- Inside a small oil-filled gear unit, this part carries the rear bearings of two parallel shafts.
- Datum: its front face, on the output axis. It rests there on two ledges of an iron case, inside an opening 84 x 64 with 9 mm corner radii. Below, between the ledges, the opening is 54 wide and reaches 74 down.
- Case threads: M6 at (±34, ±24). Dowels: 5 mm, standing 6 proud, at (36.5, 15.5) and (-36.5, -15.5).
- Output bearing: 42 x 12, flush with the front face, free to slide axially.
- Countershaft bearing: 32 x 10, 40 below the axis, from 2 to 12 behind the front face; it must be stopped toward the rear.
- A turning hub of 22 diameter reaches that bearing from behind.
- Other gears turn 16 mm behind the front face.
- Peak loads: 1.6 kN on the output bearing, 0.8 kN and 320 N thrust on the other.
- Quantity: 400 a year.

Two bores exactly 40 mm apart are what matters here, so I cut both seats and the dowel holes in one set-up. The plate is milled from continuous-cast iron bar. It grows at the same rate as the iron case, and a flat part like this needs no pattern.

It is 15 mm thick, which leaves 1 mm to the gears behind. The outline is an 82 x 62 rectangle, 1 mm clear of the opening all round. A 44 mm wide lobe reaches down round the lower seat and leaves 6 mm of wall there. Between the two seats the web is 40 - 21 - 16 = 3 mm. An output bearing of 47 mm would leave only 0.5.

The 42 mm bore goes straight through, so that bearing can float. The 32 mm seat is 12 mm deep and ends on a shoulder, which takes the thrust. Behind it a 27 mm hole clears the 22 mm hub by 2.5 mm all round. The screw heads are sunk 6.5 mm.

The part in CadQuery (millimetres):

```python
"""Bearing plate.

The output axis is Z, with +Y up. The rear face lies on z = 0 and the front face, the brief's datum, on z = 15.
Names that begin with X_ are stations along the gear unit, where the front face is at 45.
"""

import math
import cadquery as cq

EDGE = 0.5  # lead-in on both bearing seats
CLEAR = {3: 3.4, 4: 4.5, 6: 6.6, 8: 9}
COUNTERBORE = {3: 6, 4: 7.5, 6: 11}
B6004_OUTSIDE = 42
B6201_OUTSIDE = 32
DOWEL_PROUD = 6
DOWEL_SLIP = 5.01
DOWEL_IN_PLATE = DOWEL_PROUD + 0.8
CENTRES = 40
PLATE_W = 82
PLATE_H = 62
PLATE_T = 15
PLATE_R = 8
PLATE_LOBE_D = 44
PLATE_SCREW_SUNK = 6.5
X_PLATE = 30
COUNTER_HOLE_D = 27
X_PLATE_SEAT = X_PLATE + PLATE_T
X_COUNTER_REAR = 33
PLATE_DOWELS = [(36.5, 15.5), (-36.5, -15.5)]
PLATE_SCREWS = [(34, 24), (-34, 24), (-34, -24), (34, -24)]
COUNTER_AXIS = (0, -CENTRES)


def drill_point(d):
    return d / 2 * math.tan(math.radians(20))


def drilled(d, depth):
    """A blind hole down from z = 0."""
    return (
        cq.Workplane("XZ")
        .polyline([(0, -depth - drill_point(d)), (d / 2, -depth), (d / 2, 0), (0, 0)])
        .close()
        .revolve(360, (0, 0, 0), (0, 1, 0))
    )


def seat(d, depth):
    """A flat-bottomed bore down from z = 0, with its lead-in."""
    return (
        cq.Workplane("XZ")
        .polyline([(0, -depth), (d / 2, -depth), (d / 2, -EDGE), (d / 2 + EDGE, 0), (0, 0)])
        .close()
        .revolve(360, (0, 0, 0), (0, 1, 0))
    )


lobe = (
    cq.Workplane("XY")
    .center(0, -CENTRES / 2)
    .slot2D(CENTRES + PLATE_LOBE_D, PLATE_LOBE_D, 90)
    .extrude(PLATE_T)
)

plate = (
    cq.Workplane("XY")
    .rect(PLATE_W, PLATE_H)
    .extrude(PLATE_T)
    .edges("|Z")
    .fillet(PLATE_R)
    .union(lobe)
    .edges("|Z")
    .filter(lambda e: abs(e.Center().y + PLATE_H / 2) < 0.01 and abs(e.Center().x) < PLATE_LOBE_D / 2 + 1)
    .fillet(6.5)
)

plate = (
    plate.cut(seat(B6004_OUTSIDE, PLATE_T).translate((0, 0, PLATE_T)))
    .cut(seat(B6201_OUTSIDE, X_PLATE_SEAT - X_COUNTER_REAR).translate((*COUNTER_AXIS, PLATE_T)))
    .cut(cq.Workplane("XY").pushPoints([COUNTER_AXIS]).circle(COUNTER_HOLE_D / 2).extrude(PLATE_T))
    .faces("<Z")
    .workplane(origin=(0, 0, 0))
    .pushPoints(PLATE_SCREWS)
    .cboreHole(CLEAR[6], COUNTERBORE[6], PLATE_SCREW_SUNK)
)

for x, y in PLATE_DOWELS:
    plate = plate.cut(drilled(DOWEL_SLIP, DOWEL_IN_PLATE).translate((x, y, PLATE_T)))

result = plate
```
